The shoulder housing of a robot arm is open at its back, and this part closes it; 120 are needed a year. The datum is the crossing of the housing's two joint axes, in mm: y along the bend axis toward its output, z along the roll axis. The opening takes in all below y = 16 and z = 56, with its inner corner rounded to 36, in a rounded body 124 across.

Inside, the joint's motor and brake, 80 across, lie on the bend axis and reach back to y = −15. Behind them stand two circuit boards 62 across, with their screw heads as far back as y = −52, and their cables reach y = −62. Four faces with M3 threads, 10 across, look backward at y = 19.5, at x/z ±39/−22.5 and ±22.5/39. The part moves with the arm indoors, takes knocks and hands, and must come off for service with a hex key.

Only knocks load this cover, while its surface curves both ways to carry on the housing's outline. Sintered PA12, painted, gives that without a mould. The wall is 3 mm and the back bulges to about y = −71, which clears the cables.

The threads lie deep inside, so four hollow posts reach down to them, outside the boards' rim and 0.75 mm clear of the motor and brake. Each is 8.5 mm thick in the shell and ends in a 7.5 mm nose that drops into its 10 mm face. The screw head sits 44.5 mm above that face, in a 6.2 mm well. An M3 × 50 then has 5.5 mm left for the thread, and the post, not the thin shell, takes the clamping force.

The edge keeps 0.4 mm from the opening, so the posts alone locate the cover and the painted edges don't rub.

CAD program (build123d, mm):

```python
"""Shoulder cover."""

import math
from bisect import bisect
from itertools import accumulate
from types import SimpleNamespace as Sizes
from build123d import *

CLEAR = {1.6: 1.8, 2: 2.4, 2.5: 2.9, 3: 3.4, 4: 4.5, 6: 6.6, 8: 9}
SEAM = 0.4
LARGE = Sizes(name="Large", size=25, ring=106, gear=96, spline=79, wave=61, top=22, face=38, cup=33.5, nose=43.5, fix=90, fix_at=range(15, 360, 30),
              turn=72, turn_at=[a for a in range(0, 360, 15) if a % 90], can=80, stator=68, rotor=40,
              ratio=160, torque=0.75, watts=250, brake=1.1, rated=87, peak=150, teeth=(87, 229), tilt=210, grams=(1100, 240, 70, 260))
SMALL = Sizes(name="Small", size=20, ring=88, gear=80, spline=65, wave=49, top=17, face=33, cup=28.5, nose=38.5, fix=74, fix_at=range(15, 360, 30),
              turn=59, turn_at=[a for a in range(0, 360, 18) if a % 90], can=62, stator=50, rotor=32,
              ratio=120, torque=0.54, watts=200, brake=0.8, rated=48, peak=90, teeth=(52, 113), tilt=140, grams=(650, 130, 35, 170))
TOP_FACE = 6
FLANGE_T = 5
SEAT_T = 8
SHOULDER_PEAR = Sizes(name="Shoulder", bend=LARGE, roll=SMALL, side=63, neck=136, seam=(16, 56, 36), spacer=8, ribs=[
    (59, 53, 59, -53, 53, 2), (55, 54, 48, -56, 55, 2), (52, 57, 26, -61, 59, 2), (50, 62, -6, -62, 61, 2.1), (49, 67, -41, -50, 62, 2.2), (48, 73, -65, -17, 62, 2.3),
    (47, 80, -71, 24, 60, 2.3), (46, 89, -66, 62, 56, 2.2), (45, 102, -55, 92, 50, 2.1), (44, 117, -47, 114, 46, 2), (44, 132, -44, 132, 44, 2)])
COVER_AT = (30, 150, 240, 300)
COVER_POST = 8.5
COVER_GRIP = 44.5
SPOT_DEPTH = 1.5
SHELL = 3


def outline(throat, back, half, full_throat, full_back, mid=0.5, draft=0):
    """Half a section, on the +x side, that runs from the throat point to the back point (y, z) and is widest at mid. Fullness 2 is an ellipse, 4 a rounded box.
    draft: by this angle the throat side falls away from the middle."""
    a, b = Vector(0, *throat), Vector(0, *back)
    centre, side = a + (b - a) * mid, []
    for end, full, turns in ((a, full_throat, range(100)), (b, full_back, range(100, -1, -1))):
        across = 2 + (full - 2) * max(1, half / (end - centre).length)
        side += [centre + (end - centre) * max(math.cos(t), 0) ** (2 / full) + Vector(half * math.sin(t) ** (2 / across), 0, 0) for t in (k * math.pi / 200 for k in turns)]
    fall = (b - a).normalized() * math.tan(math.radians(draft))
    side = [p + fall * p.X for p in side]
    legs = [q - p for p, q in zip(side, side[1:])]
    run = [0, *accumulate(leg.length + half * 0.3 * math.radians(leg.get_angle(legs[max(k - 1, 0)])) for k, leg in enumerate(legs))]
    spots = [(bisect(run, s := run[-1] * k / 16) - 1, s) for k in range(1, 16)]
    inner = [side[i] + legs[i] * ((s - run[i]) / (run[i + 1] - run[i])) for i, s in spots]
    points = [a, *inner, b]
    ends = [(fall + (1, 0, 0)) * (inner[0] - a).length, Vector(-(inner[-1] - b).length, 0, 0)]
    return Edge.make_spline(points, ends, parameters=list(range(17)), scale=False)


def even(rows, count):
    """Rows at even steps, on curves that pass through the given ones and never overshoot them."""
    steps = [max(math.dist(a[:2], b[:2]), math.dist(a[2:4], b[2:4]), abs(a[4] - b[4])) for a, b in zip(rows, rows[1:])]
    rates = [[(v - u) / h for u, v in zip(a, b)] for a, b, h in zip(rows, rows[1:], steps)]
    slopes = [rates[0], *([2 * p * q / (p + q) if p * q > 0 else 0 for p, q in zip(a, b)] for a, b in zip(rates, rates[1:])), rates[-1]]
    out = []
    for i in range(count):
        s, k = i * sum(steps) / (count - 1), 0
        while k < len(steps) - 1 and s > steps[k]:
            s, k = s - steps[k], k + 1
        t, h = s / steps[k], steps[k]
        out.append([(1 + 2 * t) * (1 - t) ** 2 * a + t * (1 - t) ** 2 * h * p + t * t * (3 - 2 * t) * b + t * t * (t - 1) * h * q for a, b, p, q in zip(rows[k], rows[k + 1], slopes[k], slopes[k + 1])])
    return out


def skinned(ribs, count):
    half = Shell.make_loft([Wire([outline(r[:2], r[2:4], *r[4:])]) for r in even(ribs, count)]).face()
    return [half, half.mirror(Plane.YZ)]


def closed(faces):
    """The solid that these faces bound, with flat ends where they are open."""
    shell = Shell(faces)
    edges = [e for f in shell.faces() for e in f.edges()]
    rims = Wire.combine([e for e in shell.edges() if sum(e.is_same(o) for o in edges) == 1])
    return Solid(Shell([*shell.faces(), *(Face(w) for w in rims)])).fix()


def lofted(ribs, count=20):
    """A smooth solid through ribs (throat y, z, back y, z, half width, fullness at throat and back, place of the widest line)."""
    return closed(skinned(ribs, count))


def inset(ribs, wall):
    """The ribs of the room that a wall of this thickness leaves."""
    out = []
    for k, r in enumerate(ribs):
        p, q = ribs[max(k - 1, 0)], ribs[min(k + 1, len(ribs) - 1)]
        way, ends = (Vector(*r[2:4]) - Vector(*r[:2])).normalized(), []
        for i, sign in ((0, 1), (2, -1)):
            along = (Vector(*q[i:i + 2]) - Vector(*p[i:i + 2])).normalized()
            ends += tuple(Vector(*r[i:i + 2]) + way * (sign * wall / max(along.cross(way).length, 0.35)))[:2]
        step = abs((Vector(q[0] + q[2] - p[0] - p[2], q[1] + q[3] - p[1] - p[3]) / 2).cross(way).Z)
        out.append((*ends, r[4] - wall * min(math.hypot(1, (q[4] - p[4]) / step), 3), *r[5:]))
    return out


def rod(d, z0, z1):
    return Solid.make_cylinder(d / 2, z1 - z0, Plane((0, 0, z0)))


def cut(*solids):
    add(solids, mode=Mode.SUBTRACT)


def polar(circle, angles, z=0):
    """Places on a bolt circle of this diameter."""
    return [Pos(circle / 2 * math.cos(math.radians(a)), circle / 2 * math.sin(math.radians(a)), z) for a in angles]


def chamfered(profile):
    """The points of a profile whose corners (r, z, c) are broken by c."""
    out = []
    for k, p in enumerate(profile):
        here = Vector(*p[:2])
        near = (profile[k - 1], profile[(k + 1) % len(profile)])
        out += [tuple(here + (Vector(*q[:2]) - here).normalized() * p[2])[:2] for q in near] if len(p) > 2 else [p]
    return out


def turned(profile):
    with BuildPart() as part:
        with BuildSketch(Plane.XZ):
            with BuildLine():
                Polyline(*chamfered(profile), close=True)
            make_face()
        revolve(axis=Axis.Z)
    return part.part


def counterbored(d, well, seat, reach, clear=None):
    """A screw's way: a well from z = reach down to the head's seat at z = 0, and the clearance hole to z = -seat."""
    r = (clear or CLEAR[d]) / 2
    return turned([(0, reach), (well / 2, reach), (well / 2, 0), (r, 0), (r, -seat), (0, -seat)])


def belt(wheels):
    """The face inside a belt that runs anticlockwise round wheels (x, y, r). A negative r is a hollow, 0 a corner."""
    runs = []
    for (ax, ay, ar), (bx, by, br) in zip(wheels, [*wheels[1:], wheels[0]]):
        way = math.atan2(by - ay, bx - ax) + math.asin((ar - br) / math.hypot(bx - ax, by - ay))
        out = Vector(math.sin(way), -math.cos(way))
        runs.append((Vector(ax, ay) + out * ar, Vector(bx, by) + out * br))
    edges = []
    for (a, b), (c, _) in zip(runs, [*runs[1:], runs[0]]):
        edges += [Edge.make_line(a, b), *([Edge.make_tangent_arc(b, b - a, c)] if (c - b).length > 1e-6 else [])]
    return Face(Wire(edges))


TO_Y = Rot(-90, 0, 0)
DOWN = Rot(180, 0, 0)


def bend_frame(p):
    """The middle of a housing's bend ring; z points to the joint's output."""
    return Pos(0, p.side, 0) * TO_Y


def bend_depth(j):
    """The mounting face of the joint's drive lies so far behind the middle of its ring."""
    return j.face - TOP_FACE


def pear_skin(p, wall=0):
    ribs = [(*r[:5], 2, r[5], 0.5) for r in p.ribs]
    return lofted(inset(ribs, wall) if wall else ribs, 22)


def pear_opening(p, gap=0, draft=0):
    """The quarter that the cover closes; gap keeps the cover's edge so far from the housing's."""
    y, z, r = p.seam
    with BuildPart() as part:
        extrude(Plane.YZ * belt([(-80, -70, 20), (y - gap - 20, -70, 20), (y - r, z - r, r - gap), (-80, z - gap - 20, 20)]), 75, both=True, taper=-draft)
    return part.part


def cover_posts(p):
    """Where the cover's posts bear on spot faces in the back of the bend seat."""
    return [bend_frame(p) * at * DOWN for at in polar(p.bend.fix, COVER_AT, SPOT_DEPTH - bend_depth(p.bend) - FLANGE_T - SEAT_T)]


p = SHOULDER_PEAR

with BuildPart() as part:
    add(pear_skin(p))
    cut(pear_skin(p, SHELL).cut(*(at * rod(COVER_POST, 0, 120) for at in cover_posts(p))))
    add(pear_opening(p, SEAM), mode=Mode.INTERSECT)
    with Locations(cover_posts(p)):
        add(rod(COVER_POST - 1, 0, COVER_GRIP - 10))
        cut(Pos(0, 0, COVER_GRIP) * counterbored(3, 6.2, COVER_GRIP, 80))

result = part.part
```
